In a brushless servomotor this part sits on the shaft, carries the magnets and closes their magnetic circuit.

- Shaft seat: 18.03 mm diameter, ground, with a 0.2 mm chamfer at the end where the part goes on; the part must grip it without a key.
- Eight magnets, each 12 mm wide, 3.2 mm thick in the middle and 45 mm long, with a flat underside and 0.4 mm bevels along it. Their crowns must lie on a 38.5 mm circle, evenly spaced, with 0.05 mm for adhesive. A band of glass tape in epoxy, wound over the crowns, holds them down.
- The field in the air gap is about 0.9 T, and steady as seen from the rotor.
- Torque is 2.9 N m at peak, speed up to 4,000 rpm.
- A balancing ring is bonded to each end.

The yearly need is 5,000.

The field does not alternate in the rotor, so the core can be solid and needs no stack of sheets. Pressed and sintered steel gives the magnets' seats straight from the die; milling eight flats between ribs would take far longer on each of 5,000 pieces.

Crown circle, magnet and adhesive put the flats 32 mm apart. They are 11.25 mm wide. Between them stand ribs, 34.9 mm across, whose sloping sides meet the magnets' bevels. They space the magnets and, as long as the band keeps these from riding up the slopes, back up the adhesive against torque.

From flat to bore there are 7 mm of iron. Half a magnet's flux passes there, 0.9 T × 6 / 7 = 0.8 T, well short of saturation.

Sintering does not hold a press fit, so the bore is pressed small and ground to 18 mm, for 0.03 mm of interference. Pressed lead-ins at both ends guide it onto the shaft; they narrow only to 18.2 mm, so the chamfer on the shaft seat starts the press fit. The core is 45 mm long, like the magnets.

The part in CadQuery (millimetres):

```python
"""Rotor core."""

import math

import cadquery as cq

BOND = 0.05
SHEET, SHEETS = 0.5, 90
STACK_L = SHEET * SHEETS
POLES = 8
MAGNET_W = 12
MAGNET_BEVEL = 0.4
CORE_AF = 32
CORE_RIBS = 34.9
CORE_BORE = 18
SINTER_LEAD, SINTER_LAND, SIZING = 0.4, 0.2, 0.1  # pressed lead-ins end in a land; bores are pressed small and ground


def half_section(*points):
    """A wire of (radius, z) points, to revolve about z."""
    return cq.Workplane("XZ").polyline(points).close()


def sintered_bore(bore, length, stock):
    """Half section of a bore with a pressed lead-in at both ends."""
    r, land = bore / 2 - stock, bore / 2 - SIZING + SINTER_LAND
    mouth = [(land + SINTER_LEAD, 0), (land, SINTER_LEAD), (r, SINTER_LEAD)]
    return half_section((0, 0), *mouth, *[(x, length - z) for x, z in mouth[::-1]], (0, length))


def core_body(length):
    """A flat for each magnet, between two ribs that meet its bevels."""
    flat = MAGNET_W / 2 - MAGNET_BEVEL + BOND / 2
    seat = (
        cq.Workplane("XY")
        .polyline([(0, flat), (0, -flat), (1, -flat - 1), (4, 0), (1, flat + 1)])
        .close()
        .extrude(length)
    )
    seats = cq.Workplane("XY").polarArray(CORE_AF / 2, 0, 360, POLES).eachpoint(lambda loc: seat.val().moved(loc))
    return cq.Workplane("XY").polygon(POLES, CORE_RIBS / math.cos(math.pi / POLES)).extrude(length).cut(seats)


stock = 0

core = core_body(STACK_L).cut(sintered_bore(CORE_BORE, STACK_L, stock).revolve(360, (0, 0, 0), (0, 1, 0)))

result = core
```
